- Anchors the moving end of four slack cable loops on a steered drive unit, so that their motion doesn't reach the motor's terminals or the brake's plug.
- Datum: the motor's upright axis, on top of its round brake, 150 mm in diameter. The unit turns 90° each way.
- Three M6 screws hold the brake, on a 132 mm circle at 30°, 150° and 270°.
- An encoder with an 84 mm flange sits in the middle and must come off by itself.
- The brake's release lever stands up at 0°, from 74 mm outward.
- Leads of 14, 9 and 14 mm rise at (38, -94), (0, -94) and (-38, -94), and one of 6 mm at (-76, -76). Each is gripped by an M20 cable gland with a nut 24 mm across flats.
- Loads: the loops' weight and light tugs. 40 a year.

There is no free thread on top of the brake, so the holder goes under the heads of the brake's own three screws. That makes it a flat ring with an ear on one side. Its outside is 146 mm, 1 mm clear of the release lever. The 118 mm opening leaves 17 mm round the encoder's flange, so the encoder lifts out with the holder in place.

The ear carries four 20.5 mm holes straight above the points where the leads turn upright, so each passes through without a bend. The glands stand 38 mm apart or more. Their nuts measure 28 mm over the corners, which leaves 10 mm between them.

I use 3.04 mm DC01, laser cut and without bends. The leads' tugs are small, and the sheet is thin enough for a gland's 10 mm thread. Tumbling takes off the sharp edges near the cables, and zinc protects it.

CAD program (build123d, mm):

```python
"""Lead holder. Lies under the brake's screws; its glands grip the slack loops, so that they don't work the motor's terminals or the brake's plug."""

from math import cos, radians, sin
from build123d import *

def polar(r, angle):
    return r * cos(radians(angle)), r * sin(radians(angle))


def circle_of(d, count, start=0, u=0, v=0):
    """Points on a bolt circle."""
    return [(u + a, v + b) for a, b in (polar(d / 2, start + 360 * k / count) for k in range(count))]


SIDES = (1, -1)
SHEET = 3.04
CLEAR = {3: 3.4, 4: 4.5, 5: 5.5, 6: 6.6, 8: 9, 10: 11, 12: 13.5, 16: 17.5}  # ISO 273 clearance holes
GLAND_HOLE = 20.5
LEAD_PITCH = 38
TERMINAL_Y = -94
TERMINALS, FIELD_PLUG = [(s * LEAD_PITCH, TERMINAL_Y) for s in SIDES], (0, TERMINAL_Y)
BRAKE_D = 150
BRAKE_HOLES = circle_of(132, 3, 30)
BRAKE_GLAND = (-2 * LEAD_PITCH, -2 * LEAD_PITCH)
HOLDER_GLANDS = TERMINALS + [FIELD_PLUG, BRAKE_GLAND]
GLAND_LAND = 19


def patch(u0, u1, v0, v1, r=0, mode=Mode.ADD):
    """A rectangle in the open sketch."""
    with Locations(((u0 + u1) / 2, (v0 + v1) / 2)):
        if r:
            RectangleRounded(abs(u1 - u0), abs(v1 - v0), r, mode=mode)
        else:
            Rectangle(abs(u1 - u0), abs(v1 - v0), mode=mode)


def holes(d, points):
    """Round holes in the open sketch."""
    with Locations(*points):
        Circle(d / 2, mode=Mode.SUBTRACT)


with BuildPart() as part:
    with BuildSketch():
        Circle(BRAKE_D / 2 - 2)
        patch(-LEAD_PITCH - GLAND_LAND, LEAD_PITCH + GLAND_LAND, TERMINAL_Y - GLAND_LAND, -30, 12)
        patch(BRAKE_GLAND[0] - GLAND_LAND, 0, BRAKE_GLAND[1] - GLAND_LAND, -30, 12)
        holes(BRAKE_D - 32, [(0, 0)])
        holes(CLEAR[6], BRAKE_HOLES)
        holes(GLAND_HOLE, HOLDER_GLANDS)
    extrude(amount=SHEET)

result = part.part
```
